The brush motor of a robot's cleaning head needs a housing against dust and fingers. It stands on a steel sole plate, which has air slots under the motor, and carries a cosmetic cap.

Datum: sole's upper face, motor axis, motor's mounting face; "in" is toward the robot's middle.
- Motor: axis 30 mm up, 42 mm in diameter, 66 mm long inward; tags end 73 mm in, and push-on plugs follow.
- Pulley: ends 23 mm out. A 9 mm belt, 12.5 to 21.5 mm out, leaves forward, up to 36 mm high.
- Cap: sits 77 mm up; two 3.5 mm screws rise into it, 2 mm behind the axis, 15.5 mm out and 54.5 mm in.
- Sole: free to be drilled, and reached from below.
- Room ahead of the axis: 59 mm.
- Head's cover: hangs over the belt, 90 mm up, and reaches back to 48 mm ahead of the axis; it comes off before the housing does.
- Two thin leads leave inward, near the top.
- 100 a year.

A box open at the bottom covers everything and lifts off upward. It is printed from PA12 powder with 2.5 mm walls: at 100 a year the side bay, belt opening and bosses need no tool.

The main box is 89 x 97 mm and ends 56 mm ahead of the axis. Its inner wall would meet the motor's rear end, where the tags are. So a bay 54 mm wide reaches 22 mm further in. Its inside ends 87.5 mm from the mounting face and leaves 14.5 mm behind the tags for the plugs. A 12 mm hole in the bay's end wall, 55 mm up, lets the leads out.

The belt passes a slot in the front wall, 17 mm wide and 49 mm high, with at least 3 mm on each side. Being open at the bottom, the slot lets the pod drop over a fitted belt.

Three bosses of 9 mm take 3.5 mm tapping screws through the sole, in 2.8 mm pilot holes 13 mm deep. Two 4 mm holes in the roof pass the cap's screws.

The model, in build123d:

```python
"""Motor pod. Houses the brush motor.

z = 0 lies 14.9 below the sole's upper face. The motor's axis runs along y at x = -170, z = 45, and -x is forward.
y = 0 is the middle of the main box; the motor's mounting face is at y = -19.5, and +y is in.
"""

from build123d import *

LEFT, RIGHT = SIDES = (-1, 1)
UP = (0, 0, 1)
DOWN = (0, 0, -1)
CUT = Mode.SUBTRACT
SHEET = 1.9
CLEAR = {3: 3.4, 3.5: 4, 4: 4.5, 5: 5.5, 6: 6.6, 10: 10.5}
PILOT = 2.8
BOSS_D = 8
CAP_X = (-203, -133)
CAP_Z = (92, 126)
POD_X, POD_Y, PRINT_WALL = (-226, -137), (128, 225), 2.5
SOLE_UNDER = 13
SOLE_Z = SOLE_UNDER + SHEET
MOTOR_X = -170
BAY_W, BAY_Y, BAY_LEAD = 54, -106, (-162, 70)  # the pod reaches inward under its cap, round the motor's tags and their plugs


class Block(BasePartObject):
    """A box between two limits on each axis, its upright edges rounded by r."""

    def __init__(self, xs, ys, zs, r=0, mode=Mode.ADD):
        (x0, x1), (y0, y1), (z0, z1) = map(sorted, (xs, ys, zs))
        box = Solid.make_box(x1 - x0, y1 - y0, z1 - z0, Plane((x0, y0, z0)))
        super().__init__(box.fillet(r, box.edges().filter_by(Axis.Z)) if r else box, mode=mode)


class Round(BasePartObject):
    """A cylinder, or a cone that ends at end_d, between two heights."""

    def __init__(self, d, z0, z1, end_d=None, mode=Mode.ADD):
        base = Plane((0, 0, z0))
        super().__init__(Solid.make_cone(d / 2, end_d / 2, z1 - z0, base) if end_d else Solid.make_cylinder(d / 2, z1 - z0, base), mode=mode)


def both(half):
    return (-half, half)


def about(middle, size):
    return (middle - size / 2, middle + size / 2)


def at(x, y, z, axis=UP):
    """A place whose z points along axis."""
    return Location(Plane(origin=(x, y, z), z_dir=axis))


def out(side):
    return (0, side, 0)


def bore(places, d, depth=12, start=0):
    """Holes that run down from each place."""
    with Locations(*places):
        Round(d, -depth, -start + 0.5 * (start == 0), mode=CUT)


POD_MID = sum(POD_Y) / 2
POD_BOSSES = [(POD_X[0] + 5, 0)] + [(POD_X[1] - 5, s * (POD_Y[1] - POD_MID - 5)) for s in SIDES]
CAP_BOSSES = [(sum(CAP_X) / 2, s * 35) for s in SIDES]
bay = True

half = POD_Y[1] - POD_MID
with BuildPart() as pod:
    for inset, mode in ((0, Mode.ADD), (PRINT_WALL, CUT)):
        zs = (SOLE_Z, CAP_Z[0] - inset)
        Block((POD_X[0] + inset, POD_X[1] - inset), both(half - inset), zs, r=5 - inset, mode=mode)
        if bay:
            Block(about(MOTOR_X, BAY_W - 2 * inset), (0, POD_MID + BAY_Y - inset), zs, r=5 - inset, mode=mode)
    with Locations(*POD_BOSSES):
        Round(BOSS_D + 1, SOLE_Z, SOLE_Z + 16)
    bore([at(x, y, SOLE_Z, DOWN) for x, y in POD_BOSSES], PILOT, depth=13)
    bore([Pos(x, y, CAP_Z[0]) for x, y in CAP_BOSSES], CLEAR[3.5])
    if bay:
        bore([at(BAY_LEAD[0], POD_MID + BAY_Y, BAY_LEAD[1], out(RIGHT))], 12, depth=PRINT_WALL)
        Block((POD_X[0], POD_X[0] + 5), (-44, -27), (SOLE_Z, 64), mode=CUT)  # way for the belt

result = pod.part
```
